- Holds a code-reading camera that looks down at the floor from inside a vehicle.
- Datum: the underside of a 10 mm aluminium plate, 31 mm above the floor; the camera's axis is the centre.
- The plate has a window of 106 x 84 mm, and M5 threads 62 mm either side of the centre along the long way.
- Below it, a 6 mm steel base has an opening of 150 x 84 mm.
- Camera: 50 x 50 mm and 48 mm long with its lens. Its back has two M4 threads 36 mm apart and a 12 mm cable gland in the middle.
- The lens rim belongs 63 mm above the floor.
- Moving parts above: stay below 95 mm from the datum.
- The camera must come out from underneath, without opening the vehicle.
- 200 a year.

Since the camera comes out downward, its bracket hangs from the plate's underside and rises through the window. A top hat does this in one piece of 2 mm galvanised sheet, laser-cut with four folds.

The feet span 144 mm and fit the base's 150 mm opening. The legs measure 100 mm outside, so they pass the 106 mm window with 3 mm a side. The bracket is 54 mm wide, just over the camera.

It is 84 mm high. The feet lie 2 mm below the datum, so the top is 82 mm above it and under the moving parts. The camera hangs from the inside of the top, which puts its lens rim at 29 + 82 - 48 = 63 mm above the floor.

An 18 mm hole passes the gland. The camera is screwed in at the bench, and two M5 screws then free the whole unit but for its lead. This needs a plug near the camera and 150 mm of slack, so that it can be unplugged below the base: the gland alone has 92 mm to come down. Loose slack could rise into the moving parts, so it should be a coiled length on the plate beside the window, which draws itself back as the camera goes in.

The model, in OpenSCAD:

```openscad
// Camera bracket. z = 0 is the underside of its feet, 2 mm below the datum.

$fn = 96;

M4_CLEAR = 4.5;
M5_CLEAR = 5.5;
SHEET = 2;
FOLD = 2;  // inside radius of the 2 mm sheet
CAMERA = 50;
CAMERA_SCREWS = [[0, -18], [0, 18]];
CAMERA_PORT = 18;
ARCH_H = 84;
ARCH_SPAN = 96;
ARCH_L = 144;
ARCH_SCREWS = [[-62, 0], [62, 0]];
eps = 0.01;

// The space below the sheet: the opening of the arch and the ground under its feet.
module underside(length, span, height, t, r) {
    ground = 10;
    offset(r = r) offset(delta = -r)
        offset(r = -(r + t)) offset(delta = r + t)
            union() {
                translate([-length / 2 - ground, -ground])
                    square([length + 2 * ground, ground]);
                translate([-span / 2, -ground])
                    square([span, height - t + ground]);
            }
}

// Section of a top-hat bracket that stands on z = 0.
module hat(length, span, height, t, r) {
    intersection() {
        difference() {
            offset(delta = t) underside(length, span, height, t, r);
            underside(length, span, height, t, r);
        }
        translate([-length / 2, -1])
            square([length, height + 2]);
    }
}

// Holes through a sheet whose upper face is at z.
module holes(z, spots, d, depth) {
    for (spot = spots)
        translate([spot[0], spot[1], z - depth - eps])
            cylinder(d = d, h = depth + 2 * eps);
}

difference() {
    rotate([90, 0, 0])
        linear_extrude(height = CAMERA + 4, center = true)
            hat(ARCH_L, ARCH_SPAN, ARCH_H, SHEET, FOLD);
    holes(SHEET, ARCH_SCREWS, M5_CLEAR, SHEET);
    holes(ARCH_H, CAMERA_SCREWS, M4_CLEAR, SHEET);
    holes(ARCH_H, [[0, 0]], CAMERA_PORT, SHEET);
}
```
